A servo motor drives the pulley shaft of a linear module through a jaw coupling. This part holds the motor in line. Datum: the pulley's axis and the housing's side face.

- Housing: four M4 threads, 8 deep and open behind, at ±17.5 across and ±12 up. A 22 mm bearing stands 2 mm proud and must be held in. The 8 mm shaft ends 17 mm out.
- Motor: 60 square, 99 long, 1.3 kg; pilot 50 x 3, four M5 screws on a 70 circle, shaft 14 x 30.
- Coupling: 30 diameter, 35 long, hubs 11 long, each to be filled by its shaft. Both clamp screws must be reachable.
- Peak torque: 3.6 N m.
- The deck lies 31 below the axis. The next machine part is 172 from the housing's face.
- The motor must come off with this part and the belt left in place.
- Ten a year.

The coupling fixes the length. Its first hub ends with the shaft at 17 mm, so it begins at 6 and the coupling ends at 41. The motor's 30 mm shaft reaches 11 mm into the second hub when its face is at 41 − 11 + 30 = 60 mm. With the motor that makes 159 of the 172 mm.

I mill it from one block of 6061, so the 50 mm pilot, the 32 mm coupling bore and the 22 mm bearing recess can share one axis. A 2.4 mm web behind the recess holds the bearing in. The neck is 44 wide; the 60 mm flange is 10 thick for the M5 threads. Four long M4 screws pass through the neck, with their heads sunk below the pilot.

A 14 x 31 mm hatch on one side reaches both clamp screws. On the other, a 14.6 mm slot runs from 40 mm out through the flange. Drawn back 12 mm, the motor's shaft ends at 42 and leaves sideways through it.

The part in build123d (millimetres):

```python
"""Motor mount. About the pulley's axis; z = 0 lies on the housing's side face, and y is up. The hatch, on the -x side, reaches the coupling's clamp screws."""

from math import cos, radians, sin
from build123d import *

Z = Vector(0, 0, 1)
SIDES = (-1, 1)


def polar(r, angle):
    return r * cos(radians(angle)), r * sin(radians(angle))


CLEAR = {3: 3.4, 4: 4.5, 5: 5.5, 6: 6.6}
SLOT_Z = 19
BLOCK_W = 42
BLOCK_Z0 = 3
AXIS_Z = 31
PLATE_R = 2.5
PLATE_HOLES = [(s * 17.5, SLOT_Z - AXIS_Z) for s in SIDES]
MOUNT_HOLES = PLATE_HOLES + [(x, -z) for x, z in PLATE_HOLES]  # upper pair
BEARING_D = 22
BEARING_PROUD = 2
RECESS = BEARING_PROUD + 0.1
RELIEF_D = 15
SERVO_W = 60
SERVO_PILOT = 50
SERVO_SHAFT_L = 30
SERVO_HOLES = [polar(35, 45 + 90 * k) for k in range(4)]
COUPLING_L = 35
COUPLING_HUB = 11
COUPLING_Y = 27
MOUNT_L = COUPLING_Y + COUPLING_L - COUPLING_HUB + SERVO_SHAFT_L - BLOCK_W / 2
MOUNT_FLANGE, NECK_W, NECK_TOP = 10, 44, 19
MOUNT_WALL, MOUNT_BORE, MOUNT_PILOT_DEPTH, MOUNT_SEAT_Z, MOUNT_CBORE = 4.5, 32, 3.5, 51.5, 7.5
HATCH_W, HATCH_L, HATCH_Z, HATCH_R = 14, 31, 23.5, 4
GATE_W, GATE_Z = 14.6, 40  # drawn 12 back, the motor leaves sideways through this slot


def brick(xs, ys, zs, mode=Mode.ADD):
    """A box between the limits given."""
    with Locations((min(xs), min(ys), min(zs))):
        Box(abs(xs[1] - xs[0]), abs(ys[1] - ys[0]), abs(zs[1] - zs[0]), align=Align.MIN, mode=mode)


def span(size, middle=0):
    return middle - size / 2, middle + size / 2


def rods(points, way, d, length, mode=Mode.ADD):
    """A cylinder from each point along way."""
    with Locations(*[Plane(p, z_dir=way) for p in points]):
        Cylinder(d / 2, length, align=(Align.CENTER, Align.CENTER, Align.MIN), mode=mode)


def holes(points, way, d, depth):
    rods(points, way, d, depth, Mode.SUBTRACT)


def circles(points, d):
    """Round holes in the sketch."""
    with Locations(*points):
        Circle(d / 2, mode=Mode.SUBTRACT)


def at_z(points, z):
    return [(x, y, z) for x, y in points]


low = BLOCK_Z0 - AXIS_Z
with BuildPart() as mount:
    with BuildSketch():
        with Locations((0, (NECK_TOP + low) / 2)):
            RectangleRounded(NECK_W, NECK_TOP - low, PLATE_R)
    extrude(amount=MOUNT_L - MOUNT_FLANGE)
    with BuildSketch(Plane.XY.offset(MOUNT_L)):
        RectangleRounded(SERVO_W, SERVO_W, 3)
        circles(SERVO_HOLES, 5)
    extrude(amount=-MOUNT_FLANGE)
    top = [(0, 0, MOUNT_L)]
    holes(top, -Z, SERVO_PILOT, MOUNT_PILOT_DEPTH)
    holes(top, -Z, MOUNT_BORE, MOUNT_L - MOUNT_WALL)
    holes(top, -Z, RELIEF_D, MOUNT_L)
    holes([(0, 0, 0)], Z, BEARING_D, RECESS)
    holes(at_z(MOUNT_HOLES, 0), Z, CLEAR[4], MOUNT_L)
    holes(at_z(MOUNT_HOLES, MOUNT_SEAT_Z), Z, MOUNT_CBORE, MOUNT_L)
    with BuildSketch(Plane.YZ):
        with Locations((0, HATCH_Z)):
            RectangleRounded(HATCH_W, HATCH_L, HATCH_R)
    extrude(amount=-NECK_W / 2, mode=Mode.SUBTRACT)
    brick((0, SERVO_W / 2), span(GATE_W), (GATE_Z, MOUNT_L), Mode.SUBTRACT)

result = mount.part
```
